To climb, a robot drives a latch onto an upright bar. This piece sits on the tube end that carries the latch; it guides the bar in and stops the latch's swing. One a year.

Datum: the latch's pin. x toward the bar, y toward the tube's end (clockwise from x, seen from above), z up; mm.

- Tube: 25.4 square along y, its middle line at x 0, z 0, ending at y 12.7, with 5.2 holes through top and bottom at y -25.4 and -38.1. A metal plate stands at y -67.3; the tube mustn't slide.
- Bar: 26.7 thick, resting at x 38, y -4.7. It may arrive about 20 off toward -y.
- Latch: z 19.4 to 27.4, hook face at x 53. Its tail, x -11 to -26, lies at y -14 to -6 and swings 26° toward +y.
- Spring on the pin between tube and latch: 16 across, legs reaching 12.7.
- Pin's nut under the tube, 8 across flats.

The held bar pulls the hook toward +x with 760 N, which the pin takes into the tube. The pull runs 4.7 mm beside the pin, so it also presses the tail toward -y, onto this piece. Otherwise this piece takes only knocks.

Guide, stops and tube socket in one body, needed once and spared most of the holding load: that suits a print. I use PETG at full fill against the knocks, and stand it on its inner end, with support.

A 25.8 mm square bore slips over the tube. Two rivets from below hold it through a 3.2 mm wall. The body ends 0.1 mm from the metal plate, so it keeps the tube from sliding that way.

The front face lies at x 21.8. With the hook at 53 the bar has a 31.2 mm pocket, 4.5 mm more than its thickness. A cheek, 12 mm thick, reaches out to x 80. Its face runs 2.5 mm beside the resting bar, then slopes away by 21 mm to collect a bar that arrives off line.

Two posts on top catch the latch's tail, one at rest and one at 26°. Under the holding load the rest post bears up to 760 x 4.7 / 17 = 210 N, 4.2 mm above its foot. In its section, 7 mm wide and 12 mm deep, that makes about 5 MPa; PETG bears about 45. The top is open 29 mm wide for the spring, and a 14 mm hole below clears the nut.

CAD program (OpenSCAD, mm):

```openscad
// Latch housing. The solid's y runs opposite to the brief's: the tube ends at y -12.7.

$fn = 96;

eps = 0.01;
PITCH = 12.7;
NARROW = 25.4;
HEAVY_WALL = 3.2;
HOLE = 5.2;
HOOK_T = 5;
LATCH_Y = 85;
LATCH_PLAY = 0.2;
LATCH_T = 8;
LATCH_SWING = 26;
LATCH_TAIL = [-14, -6];
HOUSING_X = [-24, 21.8];
HOUSING_TOP = 19.2;
HOUSING_RIVETS = [2 * PITCH, 3 * PITCH];
HOUSING_GUIDE = -20.5;

back = HOUSING_X[0];
face = HOUSING_X[1];
inner = PITCH + HOOK_T + LATCH_PLAY / 2 - LATCH_Y;
lifted = (LATCH_TAIL[1] - back * sin(LATCH_SWING)) / cos(LATCH_SWING);

function unit(v) = v / norm(v);

// The arc that rounds corner b, between a and c, of a counterclockwise convex outline.
function arc(a, b, c, r) =
    let (
        u = unit(a - b),
        v = unit(c - b),
        half = acos(u * v) / 2,
        centre = b + unit(u + v) * r / sin(half),
        start = atan2(u[0], -u[1]),
        sweep = 180 - 2 * half,
        steps = ceil($fn * sweep / 360)
    )
    [for (i = [0 : steps])
        let (t = start + sweep * i / steps)
        centre + r * [cos(t), sin(t)]];

// A polygon with round corners; a third number is that corner's own radius.
module outline(corners) {
    n = len(corners);
    xy = [for (c = corners) [c[0], c[1]]];
    polygon([
        for (i = [0 : n - 1])
            each len(corners[i]) > 2
                ? arc(xy[(i + n - 1) % n], xy[i], xy[(i + 1) % n], corners[i][2])
                : [xy[i]]
    ]);
}

module strip(x0, x1, y0, y1, z0, z1) {
    translate([x0, y0, z0])
        cube([x1 - x0, y1 - y0, z1 - z0]);
}

module body() {
    strip(back, face, inner, PITCH, -NARROW / 2 - HEAVY_WALL, HOUSING_TOP);

    translate([0, 0, HOUSING_TOP - 12])
        linear_extrude(12)
            outline([
                [face - 1, -56],
                [face, -56],
                [80, -48, 2],
                [80, -42, 2],
                [50, HOUSING_GUIDE, 10],
                [face - 1, HOUSING_GUIDE]
            ]);

    for (y = [[LATCH_TAIL[0] - 12, LATCH_TAIL[0]], [lifted, PITCH]])
        strip(back, back + 7, y[0], y[1],
              HOUSING_TOP - 1, HOUSING_TOP + LATCH_PLAY + LATCH_T);
}

mirror([0, 1, 0])
difference() {
    body();

    translate([0, 0, LATCH_PLAY])
        cube([NARROW + 2 * LATCH_PLAY, 2 * LATCH_Y, NARROW + 2 * LATCH_PLAY], center = true);

    // room for the spring
    translate([0, 0, PITCH])
        linear_extrude(HOUSING_TOP)
            hull()
                for (y = [0, 2 * PITCH])
                    translate([0, y])
                        circle(d = 29);

    // and for the pin's nut
    translate([0, 0, -HOUSING_TOP])
        cylinder(r = 7, h = HOUSING_TOP);

    for (y = HOUSING_RIVETS)
        translate([0, -y, -HOUSING_TOP])
            cylinder(d = HOLE, h = HOUSING_TOP);
}
```
